- Carries a holding valve on the barrel of a hydraulic cylinder, on a rock breaker's arm.
- Datum: the cylinder's axis.
- Barrel: 102 mm outside, with a honed bore that must stay round and straight.
- The valve weighs 2.8 kg. Its flat underside lies 67 mm from the axis, in line with steel pipes to both cylinder ends.
- It is 42 mm thick and has two 9 mm through holes, 30 mm to each side of the axis.
- On the side opposite the valve, the arm's plate is about 110 mm from the axis.
- The cylinder swings and shakes with each hammer blow.
- Outdoors, in dust.
- Needed: 60 a year.

Welding a bracket to the barrel would pull its honed bore out of shape, so the valve rides on a slit collar that is clamped on. It is cut from 20 mm S355 plate, slit included, and then drilled and tapped.

The bore is drawn at 102.08 mm, but a cut edge in 20 mm plate and the outside of a drawn tube each vary by some tenths, so this play alone doesn't let every collar slide along its barrel. Where one is tight, a wedge in the slit springs it open: 1.5 mm more slit gives about 0.5 mm more bore. Where one is loose, the screw takes it up, by as much as 0.95 mm before the slit is shut. Its ring is 10 mm thick. The flat pad for the valve is 84 mm wide and 67 mm from the axis, which puts the valve's ports in line with the pipes. Two M8 threads take the valve's screws. Their drillings stop over 3 mm short of the barrel.

The 3 mm slit runs out through an ear at 45 degrees, on the side away from the valve. One M8 screw across the ear closes it. The ear reaches at most 69 mm toward the arm's plate, well clear of it, and a key still gets in from the side.

The part in CadQuery (millimetres):

```python
"""Tilt band."""

import math
import cadquery as cq


def polar(length, angle):
    return length * math.cos(math.radians(angle)), length * math.sin(math.radians(angle))


TUBE = 102
LUG = 20  # the plate's thickness
SPIGOT_PLAY = 0.08
BAND_WALL, BAND_EAR, BAND_SLIT, EAR_ANGLE = 10, (20, 32), 3, -45
VALVE_RISE = 16
VALVE_SCREWS = 30
THREAD, PITCH, THREAD_DEPTH = 8, 1.25, 15.5
CLEARANCE = 9

radius = TUBE / 2 + BAND_WALL
top, half, reach = TUBE / 2 + VALVE_RISE, VALVE_SCREWS + 12, radius + BAND_EAR[0]

# The valve's flat, with straights that run tangentially into the band
touch = math.degrees(math.atan2(top, half) - math.acos(radius / math.hypot(half, top)))
x, y = polar(radius, touch)
band = (
    cq.Workplane("XY")
    .moveTo(half, top)
    .lineTo(-half, top)
    .lineTo(-x, y)
    .threePointArc((0, -radius), (x, y))
    .close()
    .extrude(LUG)
)

ear = (
    cq.Workplane("XY")
    .box(reach, BAND_EAR[1], LUG, centered=(False, True, False))
    .rotate((0, 0, 0), (0, 0, 1), EAR_ANGLE)
)
slit = (
    cq.Workplane("XY")
    .box(reach, BAND_SLIT, LUG, centered=(False, True, False))
    .rotate((0, 0, 0), (0, 0, 1), EAR_ANGLE)
)
bore = cq.Workplane("XY").circle((TUBE + SPIGOT_PLAY) / 2).extrude(LUG)

result = band.union(ear).cut(slit).cut(bore)

# The clamp screw's clearance hole and its thread, in the ear
screw = cq.Workplane("XZ", origin=(radius + BAND_EAR[0] / 2, 0, LUG / 2))
for diameter, depth in ((CLEARANCE, -BAND_EAR[1] / 2), (THREAD, BAND_EAR[1] / 2)):
    hole = screw.circle(diameter / 2).extrude(depth)
    result = result.cut(hole.rotate((0, 0, 0), (0, 0, 1), EAR_ANGLE))

# The valve's tapped holes: a thread's core hole runs on three pitches, with the drill's point
core = (THREAD - PITCH) / 2
depth = THREAD_DEPTH + 3 * PITCH
for side in (-1, 1):
    hole = (
        cq.Workplane("XY", origin=(side * VALVE_SCREWS, top, LUG / 2))
        .polyline([
            (0, 0),
            (THREAD / 2, 0),
            (THREAD / 2, -THREAD_DEPTH),
            (core, -THREAD_DEPTH),
            (core, -depth),
            (0, -depth - core / math.tan(math.radians(59))),
        ])
        .close()
        .revolve(360, (0, 0, 0), (0, 1, 0))
    )
    result = result.cut(hole)
```
